The outer door of an incubator has a heated inner panel and a painted front skin. Design the insulation between them. In sterilising nights the chamber is at 130 °C and the room at 25 °C, and the door may lose 150 W at most.

Positions are from the door's centre, seen from the front. The hot panel is 594 x 714 mm and carries a foil heater 1 mm thick. The skin's inside is 21.8 mm from the panel. Around the panel, 603 x 718 mm is free.

These must stay clear:

- the heater's lead pad, on the centreline 310 mm up;
- earth studs 345 mm up, 40 mm to the left and 18 mm to the right;
- a cable hole of 30 mm in the skin, on the centreline 225 mm up, whose cable leaves at the top;
- four screw heads inside the skin, 5.5 mm wide and 2.4 mm high, 100 mm to each side, 145 and 255 mm up.

Yearly volume is 800.

With 20.8 mm between heater and skin, a 20 mm slab uses nearly all the room and still slips in. Ceramic fibre board stands the heat and keeps its shape in an upright door. At about 0.06 W/mK it loses 0.424 m² x 0.06/0.02 x 105 K = 134 W, within the 150 W.

The slab is cut to a plain outline, so it needs no tool. It measures 594 x 714 mm and covers the whole hot panel, not only the heater.

One notch, 90 mm wide, runs from 200 mm above the centre to the top edge. It clears the cable hole, the lead pad and both earth studs, and lets the cables out upwards. It lies 10 mm off centre to the left, because the left stud stands further out. It opens only about 3% of the area.

Four 20 mm holes clear the screw heads. Without them the heads would press into the board, since only 0.8 mm is left between slab and skin.

CAD program (FreeCAD, mm):

```python
"""Door insulation."""

import FreeCAD as App
import Part
from FreeCAD import Vector

FOIL_T = 1
DOOR_WOOL = 20
RECESS = (594, 714)
BEZEL_Z = 200
BEZEL_BOSSES = [(x, y) for x in (-100, 100) for y in (-55, 55)]

a, b = RECESS[0] / 2, RECESS[1] / 2
wool = Part.makeBox(2 * a, 2 * b, DOOR_WOOL, Vector(-a, -b, FOIL_T))
notch = Part.makeBox(90, b - BEZEL_Z, 30, Vector(-55, BEZEL_Z, 0))
holes = [Part.makeCylinder(10, 60, Vector(x, BEZEL_Z + z, -30)) for x, z in BEZEL_BOSSES]

result = wool.cut([notch] + holes).removeSplitter()
Part.show(result)
```
